A 7 inch screen sits in a flat case on a robot's chest, and this is the rear shell of that case. From the centre of the chest's flat seat: two 3.4 mm holes lie at (±50, -30) mm, with screws turned from inside the body, and a 20 mm lead hole at (0, 8). The front frame, 204 x 128 mm, begins 12 mm above the seat and has screw holes on 180 x 70 mm. The panel, 165 x 100 mm, is centred at (0, 4); its back lies 13.1 mm up and needs soft support near its corners. A player board, 64 x 42 mm, is centred at (61, 0) with its underside at 6.4 mm and holes at (33, -17) and (71, 17). Its card slot (y = -9) and USB-C socket (y = 10, plug grip 12.35 x 6.5 mm) face the right edge, where the front frame is notched for the plug up to 13.6 mm above the seat. Indoor use, 150 a year.

So many bosses at different heights in one small tray make this a print: ABS, built on its floor, then painted. The flanks rise at 45° from a floor of 184 x 108 mm to the frame's outline, which prints cleanly and makes the case look thinner.

Four 6 mm posts end 12 mm up, so that 1.5 mm foam pads are squeezed to 1.1 mm behind the glass. Four 10 mm pillars take the frame's screws from behind, with heads sunk 8.4 mm; 3.6 mm of plastic is left under each head, and a 9.5 mm screw still bites about 6 mm into the frame. At the floor these pillars stand 3 mm out of the left and right flanks, as low bumps that show from the side. Two bosses hold M3 inserts for the screws from the body. The player board stands on two posts. At the right edge, notches open to the front frame; the USB-C one is 13.8 mm wide, for the plug's grip.

The part in CadQuery (millimetres):

```python
"""Screen back."""

import cadquery as cq


def grid(dx, dy, x=0, y=0):
    return [(x + i * dx / 2, y + j * dy / 2) for j in (-1, 1) for i in (-1, 1)]


SCREEN_SCREWS, SCREEN_LEAD, SCREEN_LEAD_D = [(-50, -30), (50, -30)], (0, 8), 20  # the lead's plug passes this hole
BOARD_T = 1.6
CASE_W, CASE_H, CASE_R, CASE_SPLIT, CASE_T, CASE_WALL = 204, 128, 5, 12, 20, 2.4
VIEW_UP = 6
LCD_T = 3.5
LCD_Y = VIEW_UP - 2
TAPE_T = 1
PAD_ROOM = 1.1
LCD_Z, LCD_POSTS = CASE_T - CASE_WALL - TAPE_T - LCD_T, grid(150, 84, 0, LCD_Y)
CASE_SCREWS = grid(180, 70)
PLAYER_HOLES = [(-28, -17), (10, 17)]
PLAYER_X = 61
PLAYER_Z = 6.4
PLAYER_SCREWS = [(PLAYER_X + x, y) for x, y in PLAYER_HOLES]
PORTS = [(-9, 15, 2, 0.6), (10, 9, 3.2, 2.4)]  # memory card and USB-C at the case's edge: y, width, height, room all round, which takes the 12.35 x 6.5 grip of a USB-C plug
CASE_SEAT = 8.4  # under the heads of the bezel's screws


def outline(z, less, r):
    sketch = cq.Sketch().rect(CASE_W - less, CASE_H - less).vertices().fillet(r)
    return sketch.moved(cq.Location((0, 0, z)))


slope = CASE_SPLIT - 2
shell = cq.Workplane("XY").placeSketch(
    *[outline(z, less, CASE_R) for z, less in ((0, 2 * slope), (slope, 0), (CASE_SPLIT, 0))]
).loft(ruled=True)
cavity = cq.Workplane("XY").placeSketch(
    *[
        outline(z, less, CASE_R - 1)
        for z, less in ((CASE_WALL, 2 * slope + 2), (CASE_SPLIT, 2 * CASE_WALL + 2))
    ]
).loft()

back = (
    shell.cut(cavity)
    # pillars for the bezel's screws
    .pushPoints(CASE_SCREWS).circle(5).extrude(CASE_SPLIT)
    # posts behind the panel
    .pushPoints(LCD_POSTS).circle(3).extrude(LCD_Z - PAD_ROOM)
    .pushPoints(SCREEN_SCREWS).circle(4.5).extrude(7)
    .pushPoints(SCREEN_SCREWS).circle(2).cutBlind(7)  # M3 heat-set insert
    .pushPoints(PLAYER_SCREWS).circle(3).extrude(PLAYER_Z)
    .copyWorkplane(cq.Workplane("XY", origin=(0, 0, PLAYER_Z)))
    .pushPoints(PLAYER_SCREWS).hole(2 * 0.9, 5.6)
    .copyWorkplane(cq.Workplane(cq.Plane((0, 0, 0), (1, 0, 0), (0, 0, -1))))
    .pushPoints(CASE_SCREWS).cboreHole(2 * 1.6, 2 * 3.2, CASE_SEAT, CASE_SPLIT)
    .copyWorkplane(cq.Workplane("XY"))
    .pushPoints([SCREEN_LEAD]).circle(SCREEN_LEAD_D / 2).cutBlind(2 * CASE_WALL)
)
for y, wide, _, room in PORTS:
    back = back.cut(
        cq.Workplane("XY", origin=(CASE_W / 2, y, PLAYER_Z + BOARD_T - room))
        .box(2 * slope, wide + 2 * room, CASE_SPLIT, centered=(True, True, False))
    )

result = back
```
